Each of two small servo motors in a robot's forearm needs a carrier that lets its belt be tensioned by 1.5 mm either way, along the forearm. From the motor's axis, the casting has M4 threads at (-20, -42), (20, -42) and (39, 14) mm, and a pocket that leaves 35 mm to the left, 52 mm below and 34 mm above; the motor has a 50 mm pilot, 3 mm high, and four 5.5 mm holes on a 70 mm circle. The belt pulls with up to 200 N, 21.5 mm above the seat, and 3,000 carriers are made a year.

The motor has to slide and then stay put. A flat plate does both: the motor is screwed to it, and the plate shifts on the casting.

It is laser cut from 4 mm S235, a little thicker than the 3 mm pilot is high, so the pilot stays within it. The 50.3 mm hole centres the motor, and four M4 threads take its screws.

Three slots, each 3 mm longer than they are wide, give the 1.5 mm of travel each way. Three M4 screws at about 4 kN and 0.15 friction hold 1.8 kN, against a 200 N belt.

The body is 64 mm wide, so it stays inside the pocket at either end of its travel. Only a tab reaches out to the third screw, which spreads the grip against tilting. The plate is zinc plated.

The part in build123d (millimetres):

```python
"""Motor plate."""

import math
from collections import namedtuple
from build123d import *

LEAD = 0.5  # lead-in of seats and spigots
PITCH = {3: 0.5, 4: 0.7, 5: 0.8, 6: 1, 8: 1.25, 10: 1.5, 12: 1.75, 14: 2, 16: 2}
CLEAR = {3: 3.4, 4: 4.5, 5: 5.5, 6: 6.6, 8: 9, 10: 11, 12: 13.5, 14: 15.5, 16: 18}


def circle(d, count, start=0.0):
    return [polar(d / 2, start + 360 * k / count) for k in range(count)]


def polar(r, angle):
    return r * math.cos(math.radians(angle)), r * math.sin(math.radians(angle))


def oblong(u0, u1, v0, v1, r=0):
    return [(u, v, r) if r else (u, v) for u, v in ((u0, v0), (u1, v0), (u1, v1), (u0, v1))]


Servo = namedtuple("Servo", "frame corner flange length cap pilot spigot pcd hole shaft reach key")
SMALL = Servo(60, 3, 7, 112, 20, 50, 3, 70, 5.5, 14, 28, 5)
EXIT_SLOPE = 50
PLATE_T = 4
PLATE_SLOTS = [(-20, -42), (20, -42), (39, 14)]
WAYS = {"+X": (1, 0, 0), "-X": (-1, 0, 0), "+Y": (0, 1, 0), "-Y": (0, -1, 0), "+Z": (0, 0, 1), "-Z": (0, 0, -1)}
WAYS["+X+Z"] = tuple(Vector(1, 0, 0).rotate(Axis.Y, -EXIT_SLOPE))
CUT = Mode.SUBTRACT


def on(axis, level, points=((0, 0),), about=(0, 0)):
    """A pattern's points on a plane across an axis; the other two coordinates keep their order."""
    k = "XYZ".index(axis[-1])
    flat = [(u + about[0], v + about[1]) for u, v in points]
    return [(*p[:k], level, *p[k:]) for p in flat]


def facing(way, point, turn=0):
    """A place at a point with its z along one of the ways."""
    return Plane(point, (0, 1, 0) if "X" in way else (1, 0, 0), WAYS[way]).location * Rot(0, 0, turn)


def across(axis, level):
    return {"X": Plane.YZ.offset(level), "Y": Plane.XZ.offset(-level), "Z": Plane.XY.offset(level)}[axis]


def outline(points, inset=0.0):
    """A face through corners (x, y, radius), listed anticlockwise, and drawn in by inset."""
    spots, arcs = [Vector(p[:2]) for p in points], []
    for k, spot in enumerate(spots):
        a, b = (spot - spots[k - 1]).normalized(), (spots[(k + 1) % len(spots)] - spot).normalized()
        turn = math.atan2(a.cross(b).Z, a.dot(b))
        inward = Vector(-a.Y - b.Y, a.X + b.X).normalized()
        spot += inward * (inset / math.cos(turn / 2))
        r = max(points[k][2] - math.copysign(1, turn) * inset, min(points[k][2], 1)) if points[k][2:] else 0
        run, rise = r * abs(math.tan(turn / 2)), math.copysign(r / math.cos(turn / 2) - r, turn)
        arcs.append((spot - a * run, spot + inward * rise, spot + b * run) if r else (spot,))
    edges = []
    for before, arc in zip(arcs[-1:] + arcs, arcs):
        edges += [Edge.make_line(before[-1], arc[0])] + ([Edge.make_three_point_arc(*arc)] if arc[1:] else [])
    return Face(Wire(edges))


def prism(axis, a, b, face, edge=0):
    """A sketch or outline extruded along an axis from a to b, with its two rims rounded by edge."""
    face = outline(face) if isinstance(face, list) else face.faces()[0]
    solid = Solid.extrude(across(axis, a) * face, Vector(WAYS["+" + axis]) * (b - a))
    ends = solid.faces().sort_by(getattr(Axis, axis))
    return solid.fillet(edge, ends[0].edges() + ends[-1].edges()) if edge else solid


def rod(axis, a, b, d, at=(0, 0), end_d=None):
    """A cylinder or cone along an axis from a to b."""
    plane = Plane(facing(("+" if b > a else "-") + axis, on(axis, a, [at])[0]))
    return Solid.make_cone(d / 2, end_d / 2, abs(b - a), plane) if end_d else Solid.make_cylinder(d / 2, abs(b - a), plane)


def spun(points):
    """A profile of (radius, z) or (radius, z, corner radius) revolved about z."""
    return Solid.revolve(Plane.XZ * outline(points), 360, Axis.Z)


Feature = namedtuple("Feature", "kind up points size depth radius cored", defaults=(0, 0))


def tapped(up, points, thread, depth):
    return Feature("tap", up, points, thread, depth)


def pilot_of(feature):
    """Diameter and full depth of the hole that is drilled first."""
    if feature.kind == "tap":
        return round(feature.size - PITCH[feature.size] + 0.01, 1), feature.depth + 2 * PITCH[feature.size]
    return (feature.size - 0.2, feature.depth + 1) if feature.kind == "ream" else (feature.size, feature.depth)


def hollow_of(feature):
    kind, size, depth = feature.kind, feature.size, feature.depth
    if kind in ("pocket", "face", "tick"):
        return prism("Z", 0, depth, oblong(-size[0] / 2, size[0] / 2, -size[1] / 2, size[1] / 2, feature.radius))
    r = size / 2
    if kind == "groove":
        return spun(oblong(r - feature.radius, r + feature.radius, 0, depth))
    if kind == "seat":
        return spun([(0, 0), (r, 0), (r, depth - LEAD), (r + LEAD, depth), (0, depth)])
    if kind in ("recess", "sink", "back"):
        return rod("Z", 0, depth if kind == "recess" else -depth, size)
    d, deep = pilot_of(feature)
    step = [(d / 2, -deep), (d / 2, -depth)] if deep > depth else []
    return spun([(0, -deep - d / 2 * math.tan(math.radians(20))), *step, (r, -depth), (r, 0), (0, 0)])


def machine(features):
    """Takes the features out of the part that is being built."""
    for feature in features:
        hollow = hollow_of(feature)
        add([facing(feature.up, point) * hollow for point in feature.points], mode=CUT, clean=False)


def teardrop(a, ra, b, rb):
    """Two circles and their common tangents."""
    a, b = Vector(a), Vector(b)
    way, spread = math.degrees(math.atan2((b - a).Y, (b - a).X)), math.degrees(math.acos((ra - rb) / (b - a).length))
    first, second = [a + Vector(polar(ra, way + t)) for t in (spread, 180, -spread)], [b + Vector(polar(rb, way + t)) for t in (-spread, 0, spread)]
    return Face(Wire([Edge.make_three_point_arc(*first), Edge.make_line(first[2], second[0]), Edge.make_three_point_arc(*second), Edge.make_line(second[2], first[0])]))


Flat = namedtuple("Flat", "thickness face tapped")


def disc(d, at=(0, 0)):
    return Pos(at) * Face(Wire.make_circle(d / 2))


def flat(thickness, face, cutouts, threads=()):
    return Flat(thickness, face.cut(*cutouts).faces()[0], [tapped("+Z", on("Z", thickness, points), size, thickness + 2 * PITCH[size]) for size, points in threads])


MOTOR_PLATE = flat(PLATE_T, outline([(-32, -49, 6), (32, -49, 6), (32, 6, 2), (46, 6, 4), (46, 22, 4), (32, 22, 2), (32, 32, 6), (-32, 32, 6)]),
                   [disc(SMALL.pilot + 0.3), *(teardrop((u - 1.5, v), CLEAR[4] / 2, (u + 1.5, v), CLEAR[4] / 2) for u, v in PLATE_SLOTS)], [(4, circle(SMALL.pcd, 4, 45))])
shape = MOTOR_PLATE

with BuildPart() as plate:
    extrude(shape.face, shape.thickness, dir=(0, 0, 1))
    machine(shape.tapped)

result = plate.part
```
